For a small servo motor we need the body between its two end brackets, 2,000 a year. Measure from its front end.

The brackets are 53.5 mm apart. The front one has a 53 mm register, 2 mm long. The rear one's register, also 2 mm, is turned to whatever bore the stator needs. Four M3 x 75 tie screws run from bracket to bracket at (±12.5, ±27). Both brackets are 60 mm across, with two ribs above and two below, 9.5 to 13.7 mm each side of the middle and reaching 30 mm from the axis; the body should carry that outline on.

The stator is 54 mm across and 40 long, from 4.5 to 44.5. It has a groove along its underside, 2.1 wide and 1.2 deep. It reacts 3.8 N m in peaks, both ways, and its heat leaves through this body. Dust and spray outside.

The outline is the same from end to end, so this is a sawn length of 6063 extrusion, which also carries heat well. The ribs give the tie screws' 3.4 mm holes room in the wall.

Inside those holes only 1.0 mm of metal is left to the stator's bore. A shrink fit would put its hoop stress there. The bore is therefore 54.05 mm, with a gap for epoxy, and a 2 mm pin from below keys the stator by its groove. At peak the pin carries 3.8 / 0.027 = 141 N, or 45 MPa in shear. Its hole, at 24.5 mm, is reamed to 1.98 so that the pressed pin also shuts out spray.

The first 4.5 mm are bored 53 mm only. That fits the front register and leaves a step against which the stator stops. The rear bracket centres in the 54.05 bore.

The model, in OpenSCAD:

```openscad
// Stator frame.

$fn = 180;

CLEAR_3 = 3.4;  // ISO 273 medium
BOND_GAP = 0.05;  // for the epoxy round the stator, which leaves the frame's thin walls without hoop stress
BODY_R = 30;
FLANK_OFFSET = 3.5;
RIB_IN = 9.5;
RIB_OUT = 13.7;
FRAME_L = 53.5;
SCORE_ANGLE = 46;  // fine lines along the frame
SCORE_W = 0.8;
SCORE_DEPTH = 0.3;
TIE_X = 12.5;
TIE_Y = 27;
FRONT_REGISTER_D = 53;
STATOR_D = 54;
STACK_L = 40;
STACK_START = 4.5;
STATOR_PIN_HOLE_D = 1.98;  // reamed under size, so that the pin shuts it
FRAME_BORE = STATOR_D + BOND_GAP;
STATOR_PIN_Z = STACK_START + STACK_L / 2;
eps = 0.01;

function polar(radius, angle, centre = [0, 0]) =
    centre + radius * [cos(angle), sin(angle)];

function arc(radius, from, to, centre = [0, 0], steps = 48) =
    [for (i = [0:steps]) polar(radius, from + (to - from) * i / steps, centre)];

function corners(x, y) = [[x, y], [-x, y], [-x, -y], [x, -y]];

TIE_HOLES = corners(TIE_X, TIE_Y);

// Where the straight side of a rib runs into the round flank, as an angle about the flank's centre.
function flank_tangent(radius, rib_out) =
    atan2(radius, rib_out + FLANK_OFFSET)
    - acos((radius + FLANK_OFFSET) / norm([radius, rib_out + FLANK_OFFSET]));

// The motor's section: round, with two ribs above and two below.
module motor_outline(radius = BODY_R) {
    lean = flank_tangent(radius, RIB_OUT);
    foot = acos(RIB_IN / radius);
    half = concat(
        arc(radius + FLANK_OFFSET, -lean, lean, [-FLANK_OFFSET, 0]),
        [[RIB_OUT, radius], [RIB_IN, radius]],
        arc(radius, foot, 180 - foot),
        [[-RIB_IN, radius], [-RIB_OUT, radius]]
    );
    polygon(concat(half, [for (p = half) -p]));
}

// The extrusion's outside, with two fine lines along each flank.
module frame_outline() {
    lean = 90 - SCORE_ANGLE;
    reach = sqrt(pow(BODY_R + FLANK_OFFSET, 2) - pow(FLANK_OFFSET * sin(lean), 2))
        - FLANK_OFFSET * cos(lean);
    difference() {
        motor_outline();
        for (angle = [90 - SCORE_ANGLE, 90 + SCORE_ANGLE, 270 - SCORE_ANGLE, 270 + SCORE_ANGLE])
            rotate(angle)
                polygon([
                    [reach - SCORE_DEPTH, 0],
                    [reach + SCORE_DEPTH, -SCORE_W],
                    [reach + SCORE_DEPTH, SCORE_W]
                ]);
    }
}

// A turned hollow, given as [diameter, z] points, which it joins to the axis at both ends.
module hollow(points) {
    first = points[0];
    last = points[len(points) - 1];
    rotate_extrude()
        polygon(concat(
            [[0, first[1] - eps], [first[0] / 2, first[1] - eps]],
            [for (p = points) [p[0] / 2, p[1]]],
            [[last[0] / 2, last[1] + eps], [0, last[1] + eps]]
        ));
}

difference() {
    linear_extrude(FRAME_L) frame_outline();

    hollow([
        [FRONT_REGISTER_D + 0.6, 0],
        [FRONT_REGISTER_D, 0.3],
        [FRONT_REGISTER_D, STACK_START],
        [FRAME_BORE, STACK_START],
        [FRAME_BORE, FRAME_L - 0.3],
        [FRAME_BORE + 0.6, FRAME_L]
    ]);

    for (p = TIE_HOLES)
        translate([p[0], p[1], -eps])
            cylinder(d = CLEAR_3, h = FRAME_L + 2 * eps);

    translate([0, 0, STATOR_PIN_Z])
        rotate([90, 0, 0])
            cylinder(d = STATOR_PIN_HOLE_D, h = BODY_R + eps);
}
```
